A robotic mower charges by driving its nose onto a dock's tongue. This part takes the current from one strip on the tongue's underside to a stud in the mower's front wall.

Measured from the stud's axis, and forward from the plane where the part lies on the stud's nut:
- The stud is an M4 screw that enters horizontally from the front; its head is 8 mm across.
- The tongue slides in horizontally. Its underside comes to rest 16.5 to 18.5 mm below the axis, and its rounded end 18 mm forward.
- The housing has a window 19.2 mm wide, open below, which ends 28.4 mm forward.
- A second contact sits 32 mm to the side.
- Current 3 A at 21 V.
- Contact force at least 1.5 N, and low enough not to push the mower off the dock.
- Several dockings a day, in rain and grass juice.
- 60,000 a year.

The part must be a conductor and a spring at once, so it is one strip of phosphor bronze, 0.5 x 18 mm, stamped, bent and nickel-plated against corrosion.

A tab with a 4.2 mm hole hangs on the stud. Below it the strip turns forward through 90° into a leaf whose top lies 16 mm below the axis. The tongue therefore presses it down by 0.5 to 2.5 mm. Leaf and tab bend together at about 4 N/mm, which gives roughly 2 to 10 N.

At full press the bend sees 10 N x 18 mm / 0.75 mm³ = 240 MPa, about half of what hard-rolled phosphor bronze yields at. The leaf's front end curves down by 30° and then 50° more, so the tongue rides up on a slope and never meets an edge. The width leaves 0.6 mm at each side of the window and 14 mm to the next contact.

The part in OpenSCAD (millimetres):

```openscad
// Charging contact. A leaf of 4 N a mm, which the dock's tongue presses down by up to 2.5.
//
// The origin is the middle of the tab's top edge, on the side of the screw's head: 4.5 above the stud's axis and 0.5 forward of the nut. Forward is -x, up is z.

$fn = 96;

CONTACT_T = 0.5;
CONTACT_W = 18;
CONTACT_EYE = 4.5;
CONTACT_RUNS = [19.5, 16, 4.5, 2.5];  // straights
CONTACT_BENDS = [[90, 1], [-30, 8], [-50, 1.5]];  // angle and inner radius

function dir(angle) = [cos(angle), sin(angle)];

// The middle line of a charging contact, from the top of its tab: points (x, z), each with its heading.
function contact_line(at = [CONTACT_T / 2, 0], way = -90, i = 0) =
    let (end = at + CONTACT_RUNS[i] * dir(way))
    i == len(CONTACT_BENDS)
        ? [[at, way], [end, way]]
        : let (
              angle = CONTACT_BENDS[i][0],
              radius = CONTACT_BENDS[i][1] + CONTACT_T / 2,
              side = 90 * sign(angle),
              centre = end + radius * dir(way - side),
              steps = ceil($fn * abs(angle) / 360)
          )
          concat(
              [[at, way]],
              [for (k = [0 : steps - 1])
                  let (a = way - angle * k / steps)
                  [centre - radius * dir(a - side), a]],
              contact_line(centre - radius * dir(way - angle - side), way - angle, i + 1)
          );

module leaf() {
    middle = contact_line();
    last = len(middle) - 1;
    polygon(concat(
        [for (p = middle) p[0] + CONTACT_T / 2 * dir(p[1] + 90)],
        [for (i = [last : -1 : 0]) middle[i][0] - CONTACT_T / 2 * dir(middle[i][1] + 90)]
    ));
}

difference() {
    rotate([90, 0, 0])
        linear_extrude(CONTACT_W, center = true)
            leaf();
    translate([-1, 0, -CONTACT_EYE])
        rotate([0, 90, 0])
            cylinder(d = 4.2, h = 3);
}
```
